At the end of a robot's wrist, tools must bolt to a standard face, ISO 9409-1-50-4-M6: four M6 threads on a 50 mm circle, a 6 mm dowel on that circle, a 31.5 mm recess and a 63 mm outside register. On the arm's side the last joint offers a spigot 71.9 mm in diameter and 14 mm long, with six radial M4 threads 7 mm from its shoulder, 60° apart and the first 30° from the tool's dowel, and two 3 mm dowels that stand 6 mm out of the shoulder, on a 79 mm circle at ±60° from the tool's dowel. A 20 mm plug connector for air and power is pressed in the middle; a 2.8 mm wide rib on it reaches 11.3 mm from the axis, toward the tool's dowel. The wrist gives 120 N m at peak and carries 27 kg. Dealers change tools often; 150 are made a year.

Two sockets back to back, one for the wrist and one for the tool, make a round part, so I turn it from 6061 bar and anodise it against wear from tool changes.

The wrist's side is an 86 mm collar with a 72 mm bore, 15 mm deep. Six countersunk holes take the M4 screws. Two 3.05 mm holes go over the dowels, which carry the torque: 120 N m at 39.5 mm radius is 1.5 kN each, or about 85 MPa on 3 x 6 mm of aluminium.

The tool's side has the standard 63 mm register, 6.5 mm high, and a 31.5 mm recess 7 mm deep. Total height is 32 mm, which leaves a 10 mm web between recess and socket for the connector's 20 mm bore. The M6 threads are 10 mm deep and stay blind.

A 3 mm keyway, broached through the web to 11.5 mm radius, sets the connector's angle to the dowel.

The part in CadQuery (millimetres):

```python
"""Tool flange."""

import cadquery as cq

PITCH = {3: 0.5, 4: 0.7, 5: 0.8, 6: 1, 8: 1.25, 10: 1.5, 12: 1.75}
CLEARANCE = {3: 3.4, 4: 4.5, 5: 5.5, 6: 6.6, 8: 9, 10: 11, 12: 13.5}
SUNK_HEAD, SUNK_BY = 2.24, 0.3  # ISO 10642: head over thread; its depth under the crown of a round wall
LEAD = 0.5  # lead-in chamfer
DOWEL_SLIP = 0.05  # what goes on over two pressed dowels is reamed so much wider, with a stock oversize reamer

SOCKET, SPIGOT, SPIGOT_LEN = 86, 72, 14
RADIAL, RADIAL_N = 4, 6
PIN, PIN_ANGLE = (3, 10), 60
TOOL_H, TOOL_D, TOOL_PCD, TOOL_RECESS, TOOL_BORE = 32, 63, 50, 31.5, 20
TOOL_FLOOR = SPIGOT_LEN + 1
TOOL_RECESS_H = 7
KEY_W = 3
KEY_TO = 11.5


def turned(*points):
    """A half section (r, z), revolved about Z."""
    return cq.Workplane("XZ").polyline(points).close().revolve(360, (0, 0), (0, 1))


def hole_shape(d, depth, kind="plain", blind=False):
    """A hole whose z points out of the metal. kind: plain, tap, ream or sink (for a countersunk screw of size d)."""
    r = (d - PITCH[d]) / 2 if kind == "tap" else CLEARANCE[d] / 2 if kind == "sink" else d / 2
    if kind == "sink":
        mouth = SUNK_HEAD * d / 2 + SUNK_BY
        side = [(mouth + 0.5, 0.5), (r, r - mouth), (r, -depth)]
    elif kind == "tap" and blind:
        side = [(d / 2, 1), (d / 2, -depth), (r, -depth), (r, -depth - 2 * PITCH[d])]
    else:
        side = [(d / 2, 1), (d / 2, -depth)]
    return turned((0, side[0][1]), *side, (0, side[-1][1] - (0.6 * r if blind else 0))).val()


face, recess = -TOOL_H, TOOL_RECESS / 2
floor, bore, pilot = -TOOL_FLOOR, SPIGOT / 2, (TOOL_D - 0.02) / 2
keyway = (TOOL_RECESS_H - TOOL_H, -TOOL_FLOOR)

flange = turned(
    (recess + LEAD, face), (pilot - LEAD, face), (pilot, face + LEAD), (pilot, face + 6.5),
    (SOCKET / 2 - 2, face + 6.5), (SOCKET / 2, face + 8.5), (SOCKET / 2, 0),
    (bore + LEAD, 0), (bore, -LEAD), (bore, floor), (TOOL_BORE / 2, floor),
    (TOOL_BORE / 2, face + TOOL_RECESS_H), (recess, face + TOOL_RECESS_H), (recess, face + LEAD),
)

# Countersunk screws round the socket's wall
radial_hole = hole_shape(RADIAL, (SOCKET - SPIGOT) / 2 + 1, "sink").rotate(
    cq.Vector(0, 0, 0), cq.Vector(0, 1, 0), 90
)
flange = (
    flange.copyWorkplane(cq.Workplane("XY", origin=(0, 0, -SPIGOT_LEN / 2)))
    .polarArray(SOCKET / 2, 180 / RADIAL_N, 360, RADIAL_N)
    .cutEach(lambda loc: radial_hole.moved(loc), True)
)

# Two dowels in a spigot's shoulder clock the socket and carry its torque.
socket_dowel = hole_shape(PIN[0] + DOWEL_SLIP, PIN[1] / 2 + 2, "ream", True)
flange = (
    flange.copyWorkplane(cq.Workplane("XY"))
    .polarArray((SPIGOT + PIN[0]) / 2 + 2, -PIN_ANGLE, 2 * PIN_ANGLE, 2)
    .cutEach(lambda loc: socket_dowel.moved(loc), True)
)

# The tool's bolts and dowel
tool_face = cq.Workplane(cq.Plane(origin=(0, 0, face), xDir=(1, 0, 0), normal=(0, 0, -1)))
tool_bolt = hole_shape(6, 10, "tap", True)
tool_dowel = hole_shape(6, 9, "ream", True)
flange = (
    flange.copyWorkplane(tool_face)
    .polarArray(TOOL_PCD / 2, 45, 360, 4)
    .cutEach(lambda loc: tool_bolt.moved(loc), True)
)
flange = (
    flange.copyWorkplane(tool_face)
    .pushPoints([(TOOL_PCD / 2, 0)])
    .cutEach(lambda loc: tool_dowel.moved(loc), True)
)

# Keyway
result = flange.cut(
    cq.Workplane("XY", origin=(0, 0, keyway[0]))
    .box(KEY_TO, KEY_W, keyway[1] - keyway[0], centered=(False, True, False))
)
```
